The user of a dividing head turns its worm shaft with this crank, which carries a spring plunger that drops into a hole plate. Distances along the shaft are from the crank's back face.

- The shaft's end is 13.97 mm in diameter with flats 9.9 mm apart, and reaches 9.5 mm forward.
- A 24 mm steel disc supports the back. A 20 mm washer under an M6 screw clamps the front and must not touch the shaft's end.
- The plunger's sleeve has a knurled shank, 12.06 mm in diameter and 10 mm long, pressed in parallel to the shaft.
- The plunger must set to any radius from 25.5 to 45 mm.
- Turning takes an estimated 2.5 N m, so up to 2.5 / 0.0255 = 98 N of hand force. It acts about 40 mm forward.
- The machine table lies 65 mm from the shaft's axis.
- Production is 2,000 a year. Coolant and chips reach the crank.

The plunger's radius has to change while the shaft still drives the crank. A slot 10 mm wide does both: it slides along the shaft's flats and is turned by them. It lets the plunger stand anywhere from 22 to 51 mm out, which covers the 25.5 to 45 mm asked.

A slotted, hollow arm suits die casting, and 2,000 a year can carry the die. I use zinc with 1 to 2° of draft. The back is cored to leave walls of about 2.2 mm and a 3.5 mm front, so that the metal is even and the crank light.

The crank is 10 mm thick, 0.5 mm more than the shaft's reach, so the washer clamps the crank and not the shaft.

The sleeve's hole is reamed to 12 mm for the knurled press fit. Its boss keeps the full 10 mm depth, because the hand pushes well in front of it.

With the plunger at 45 mm, the rounded end sweeps 57.3 mm and clears the table by 7.7 mm.

The part in FreeCAD (millimetres):

```python
"""Crank."""

import math

import FreeCAD as App
import Part
from FreeCAD import Vector

PLATE_FIRST_R = 25.5
PLATE_STEP = 3.9
REACH = PLATE_FIRST_R + 5 * PLATE_STEP
CRANK_T = 10
CRANK_W = 24.5
CRANK_SLOT_W = 10
CRANK_SLOT = (-10.5, 27)
CRANK_DRAFT = 1
CRANK_WALL = 2.2  # cored from behind
EJECTORS = [(x, y) for x in (-9, 33) for y in (-8.3, 8.3)]
SLEEVE_SHANK = 12


def drafted_round(x, r, height, draft):
    """A round on the XY plane that narrows upward by the draft angle."""
    top_r = r - height * math.tan(math.radians(draft))
    return Part.makeCone(r, top_r, height, Vector(x, 0, 0))


def drafted_slot(x1, x2, width, height, draft):
    """A slot along X, between end centres x1 and x2, that narrows upward."""
    r = width / 2
    top_r = r - height * math.tan(math.radians(draft))
    section = Part.makePolygon([
        Vector(x1, -r, 0),
        Vector(x1, r, 0),
        Vector(x1, top_r, height),
        Vector(x1, -top_r, height),
        Vector(x1, -r, 0),
    ])
    middle = Part.Face(section).extrude(Vector(x2 - x1, 0, 0))
    ends = []
    for x, turn in ((x1, 90), (x2, -90)):
        end = Part.makeCone(r, top_r, height, Vector(x, 0, 0), Vector(0, 0, 1), 180)
        end.rotate(Vector(x, 0, 0), Vector(0, 0, 1), turn)
        ends.append(end)
    return middle.multiFuse(ends).removeSplitter()


def fillet_top(shape, height, radius):
    edges = [e for e in shape.Edges if e.CenterOfMass.z > height - 0.01]
    return shape.makeFillet(radius, edges)


def drilled(shape, places, d, depth):
    """Drill down from the places, with the drill starting 0.5 above them."""
    drills = [Part.makeCylinder(d / 2, depth + 0.5, p - Vector(0, 0, depth)) for p in places]
    return shape.cut(drills)


def crank_core():
    height = CRANK_T - 3.5
    draft = 2 * CRANK_DRAFT
    core = drafted_slot(CRANK_SLOT[0], REACH, CRANK_W - 2 * CRANK_WALL, height, draft)
    core = core.cut([
        drafted_slot(*CRANK_SLOT, CRANK_SLOT_W + 2 * CRANK_WALL, height, -draft),
        drafted_round(REACH, SLEEVE_SHANK / 2 + 2, height, -draft),
    ])
    return fillet_top(core, height, 0.4)


def crank_casting():
    """The crank as cast, with +X toward the plunger."""
    crank = drafted_slot(CRANK_SLOT[0], REACH, CRANK_W, CRANK_T, CRANK_DRAFT)
    crank = fillet_top(crank, CRANK_T, 0.8)
    crank = crank.cut([
        drafted_slot(*CRANK_SLOT, CRANK_SLOT_W, CRANK_T, -CRANK_DRAFT),
        drafted_round(REACH, SLEEVE_SHANK / 2 - 1.2, CRANK_T, -CRANK_DRAFT),
    ])
    crank = crank.cut(crank_core())
    return drilled(crank, [Vector(x, y, CRANK_T) for x, y in EJECTORS], 4, 0.2)


crank = drilled(crank_casting(), [Vector(REACH, 0, CRANK_T)], SLEEVE_SHANK, CRANK_T)

result = crank.removeSplitter()
Part.show(result)
```
